- Pressure tube of a double-acting air cylinder, 10 bar at most; 5,000 a year.
- Datum: bore axis and front end (z = 0). The end caps meet it at z = 0 and z = 37.
- The piston's rubber lips run in a 32 H8 bore. Each cap enters by a 31.96 mm spigot, 3 mm long, with an O-ring.
- M10x1 cap screws on a 32 mm square reach 12 mm in: four from the rear, two on one diagonal from the front. Preload 5 kN each.
- On the other diagonal, 6 mm rods slide in from the front as far as z = 23.
- Switches clamp along three sides, two per side, 9 mm apart, in slots 5.4 mm at the mouth, 6.5 mm inside and 5 mm deep.
- On the fourth side, air fittings 15 mm across corners sit 6.5 mm beyond each end, seated 26.3 mm from the axis.
- Space across: 60 x 60 mm.

Six undercut slots along the whole length call for an extrusion. It is 6063-T6, sawn, faced, fine-bored, honed and anodised.

The outside is 50 mm square. Its 9 mm corner radii are concentric with the screw holes and leave 4 mm outside each M10 thread. Behind the end chamfers, the thinnest wall under pressure lies between thread and bore: 22.63 - 16 - 5 = 1.63 mm. At 10 bar it sees 1 x 16 / 1.63 = 10 MPa, which is low for this alloy.

All four corner holes run through at 9 mm, so the sliding rods pass freely. Threads are 15 mm deep, 3 mm more than the screws reach. Both bore ends open over 0.6 mm at 30 degrees, to 32.69 mm, so the O-rings, 32.6 mm across on their spigots, enter without being cut. The piston's lips are 32.8 mm across when free, 0.11 mm too wide for that mouth, so the piston goes in through a fitting sleeve that first closes them to less than the mouth.

The port side carries a pad 1.5 mm high. The fittings overhang each end by 1 mm, so the pad is bevelled there over 2 mm to clear their hexagons.

The model, in CadQuery:

```python
"""Barrel. z = 0 is the front end."""

import math
import cadquery as cq

BORE = 32
BODY_SIDE = 50
BODY_LENGTH = 65
CAP_LENGTH = 14
BARREL_LENGTH = BODY_LENGTH - 2 * CAP_LENGTH
CORNER_PITCH = 32  # the square of mounting threads and guide rods
CORNER = CORNER_PITCH / 2
GUIDE_CORNERS = [(CORNER, CORNER), (-CORNER, -CORNER)]
SCREW_CORNERS = [(-CORNER, CORNER), (CORNER, -CORNER)]
ALL_CORNERS = GUIDE_CORNERS + SCREW_CORNERS  # four screws hold the rear cap
EDGE_BREAK = 0.3
PAD_HEIGHT = 1.5
PAD_TOP = 18
PAD_ROOT = 19.5
SLOT_PITCH = 9  # slots for 8-series proximity switches
SLOT_MOUTH = 5.4
SLOT_WIDTH = 6.5
SLOT_FLOOR = 20  # from the axis
SLOT_SHOULDER = 23.2
SLOT_LIP = 23.9
PROFILE_RADIUS = 0.4
M10_FINE = (10, 1, 9)
BARREL_LEAD_ANGLE = 30
BORE_LEAD = 0.6  # long, for lips and O-rings
PAD_BEVEL = 2  # long, at each end: the pad stays under the fitting's seat within 15 across the port
BARREL_THREAD = 15


def tan(degrees):
    return math.tan(math.radians(degrees))


def barrel_profile():
    """The extrusion: slots on three sides, the port pad on the fourth."""
    half = BODY_SIDE / 2
    flank = [(SLOT_MOUTH / 2, half), (SLOT_MOUTH / 2, SLOT_LIP), (SLOT_WIDTH / 2, SLOT_SHOULDER), (SLOT_WIDTH / 2, SLOT_FLOOR)]
    outline = flank + [(-u, v) for u, v in reversed(flank)]
    slot = cq.Workplane("XY").polyline(outline).close().extrude(BARREL_LENGTH)
    padded = [(-half, PAD_ROOT / 2), (-half - PAD_HEIGHT, PAD_TOP / 2), (-half - PAD_HEIGHT, -PAD_TOP / 2), (-half, -PAD_ROOT / 2)]

    body = cq.Workplane("XY").rect(BODY_SIDE, BODY_SIDE).extrude(BARREL_LENGTH)
    body = body.union(cq.Workplane("XY").polyline(padded).close().extrude(BARREL_LENGTH))
    for angle in (0, 180, 270):
        for middle in (SLOT_PITCH / 2, -SLOT_PITCH / 2):
            body = body.cut(slot.translate((middle, 0, 0)).rotate((0, 0, 0), (0, 0, 1), angle))

    def at_corner(edge):
        center = edge.Center()
        return min(abs(center.x), abs(center.y)) > CORNER

    body = body.edges("|Z").filter(lambda e: not at_corner(e)).fillet(PROFILE_RADIUS)
    return body.edges("|Z").filter(at_corner).fillet(half - CORNER)


def turned(points):
    """A solid of revolution about Z from its half section, given as (radius, z)."""
    return cq.Workplane("XZ").polyline(points).close().revolve(360, (0, 0, 0), (0, 1, 0))


lead, bevel, pad = BORE_LEAD * tan(BARREL_LEAD_ANGLE), PAD_BEVEL * tan(BARREL_LEAD_ANGLE), -BODY_SIDE / 2 - PAD_HEIGHT
barrel = barrel_profile()

# the bevels that clear the fittings' hexagons
for end, inner in ((0, PAD_BEVEL), (BARREL_LENGTH, BARREL_LENGTH - PAD_BEVEL)):
    barrel = barrel.cut(
        cq.Workplane("XZ")
        .polyline([(pad, end), (pad + bevel, end), (pad, inner)])
        .close()
        .extrude(PAD_ROOT / 2, both=True)
    )

bore = [(BORE / 2 + lead, 0), (BORE / 2, BORE_LEAD), (BORE / 2, BARREL_LENGTH - BORE_LEAD), (BORE / 2 + lead, BARREL_LENGTH)]
barrel = barrel.cut(turned([(0, 0), *bore, (0, BARREL_LENGTH)]))

# screw channels; two of them also take the guide rods
barrel = barrel.cut(cq.Workplane("XY").pushPoints(ALL_CORNERS).circle(M10_FINE[2] / 2).extrude(BARREL_LENGTH))

radius = M10_FINE[0] / 2
thread = turned([(0, 0), (radius + EDGE_BREAK, 0), (radius, EDGE_BREAK), (radius, BARREL_THREAD), (0, BARREL_THREAD)])
rear_thread = thread.rotate((0, 0, 0), (1, 0, 0), 180)
for x, y in SCREW_CORNERS:
    barrel = barrel.cut(thread.translate((x, y, 0)))
for x, y in ALL_CORNERS:
    barrel = barrel.cut(rear_thread.translate((x, y, BARREL_LENGTH)))

result = barrel
```
